Design the fixed part of a door latch, on the side of an oven cabinet. It carries a rocking lever and limits its swing to 10 degrees, from hooked to released.

Measure y rearward from the cabinet's front face and height from its side. The lever is 22 mm wide, with a pocket 17 mm wide whose roof is at height 11.5 when hooked. Its 3 mm steel pivot pin, fixed in the lever, lies at y 26, height 7.2. As far back as y 31 the lever's sides reach down to height 4. Behind y 31 the tail's underside is at height 8.5, as far as y 70; a thumb presses it toward the cabinet.

A coil spring 9 mm across, 10.8 mm long when fitted, pushes the tail out from a seat at y 45, height 12.3. The cabinet has M4 threads at y 36 and 54, for hexagon head screws that stand 3.3 mm over the foot with their lock washers. The door pulls forward on the lever with up to 60 N. It is handled daily and in full view. Volume: 500 a year.

One block does everything: a foot for the screws and a lug for the pivot. I mill it from C360 brass, which cuts fast, runs well against a steel pin and takes chrome. At 500 a year a casting die wouldn't pay.

The lug is 16.4 mm wide, 0.3 mm clear of the lever's pocket on each side, and its pivot hole is 3.1 mm. Its top is at 11.5 mm, so the hooked lever's roof rests on it. That is the first stop. The foot is 2.5 mm thick and ends at y 60. The pressed tail meets that end after 10 degrees, which is the second.

As the lever tips, its roof drops behind the pivot. A 4 mm chamfer on the lug's rear edge, starting right over the pin, makes room for it.

The spring stands in a 9.5 mm recess with its floor at 1.5 mm, between the two 4.5 mm screw holes.

The part in build123d (millimetres):

```python
"""Latch base. x runs rearward from the cabinet's front face, z away from its side. The shut lever's roof lies on the lug, and the pressed lever's tail on the end of the foot."""

from build123d import *

X = Vector(1, 0, 0)
Y = Vector(0, 1, 0)
CLEAR = {3: 3.4, 3.5: 4.2, 4: 4.5, 6: 6.6}
LEVER_WIDTH = 22
LEVER_ROOF = 11.5
BASE_ENDS, LATCH_FOOT, LUG_ENDS, LUG_WIDTH, LUG_CHAMFER = (13, 60), 2.5, (16, 30), 16.4, 4
LATCH_PIN = 3
LATCH_FREE = LATCH_PIN + 0.1
PIVOT_Y = 26
PIN_HEIGHT = 7.2
LATCH_SCREW_Y, LATCH_SPRING_Y = (36, 54), 45
SPRING_SEAT_D, SPRING_SEATS = 9.5, (1.5, 12.3)  # their floors in base and lever


def place(origin, z_dir, x_dir=None):
    return Location(Plane(origin=origin, x_dir=x_dir or (Y if abs(z_dir.X) > 0.5 else X), z_dir=z_dir))


def drill(points, way, d, depth):
    with Locations(*[place(p, way) for p in points]):
        Cylinder(d / 2, depth, align=(Align.CENTER, Align.CENTER, Align.MIN), mode=Mode.SUBTRACT)


def disc(d, z0, z1, mode=Mode.ADD, at=((0, 0),)):
    with Locations(*[(x, y, (z0 + z1) / 2) for x, y in at]):
        Cylinder(d / 2, z1 - z0, mode=mode)


def outline(*corners):
    """A face through corners (u, v), or (u, v, radius) where one is rounded."""
    turning = sum(a[0] * b[1] - b[0] * a[1] for a, b in zip(corners, corners[1:] + corners[:1]))
    with BuildSketch() as face:
        Polygon(*[c[:2] for c in (corners if turning > 0 else corners[::-1])], align=None)
        for u, v, radius in (c for c in corners if len(c) == 3):
            fillet(face.vertices().sort_by_distance((u, v, 0))[0], radius)
    return face.sketch


def latch_plan(front, rear, width, front_r, rear_r):
    half = width / 2
    return outline((front, -half, front_r), (rear, -half, rear_r), (rear, half, rear_r), (front, half, front_r))


def base_plan():
    return latch_plan(*BASE_ENDS, LEVER_WIDTH, 3, 1)


def lug_plan():
    return latch_plan(*LUG_ENDS, LUG_WIDTH, 0.5, 0.5)


with BuildPart() as base:
    extrude(base_plan(), LATCH_FOOT)
    extrude(lug_plan(), LEVER_ROOF)
    rear = LUG_ENDS[1]
    corner = outline((rear - LUG_CHAMFER, LEVER_ROOF), (rear, LEVER_ROOF), (rear, LEVER_ROOF - LUG_CHAMFER))
    extrude(Plane.XZ * corner, LUG_WIDTH, both=True, mode=Mode.SUBTRACT)
    drill([(PIVOT_Y, -LUG_WIDTH / 2, PIN_HEIGHT)], Y, LATCH_FREE, LUG_WIDTH)
    disc(CLEAR[4], 0, LATCH_FOOT, Mode.SUBTRACT, [(y, 0) for y in LATCH_SCREW_Y])
    disc(SPRING_SEAT_D, SPRING_SEATS[0], LATCH_FOOT, Mode.SUBTRACT, [(LATCH_SPRING_Y, 0)])

result = base.part
```
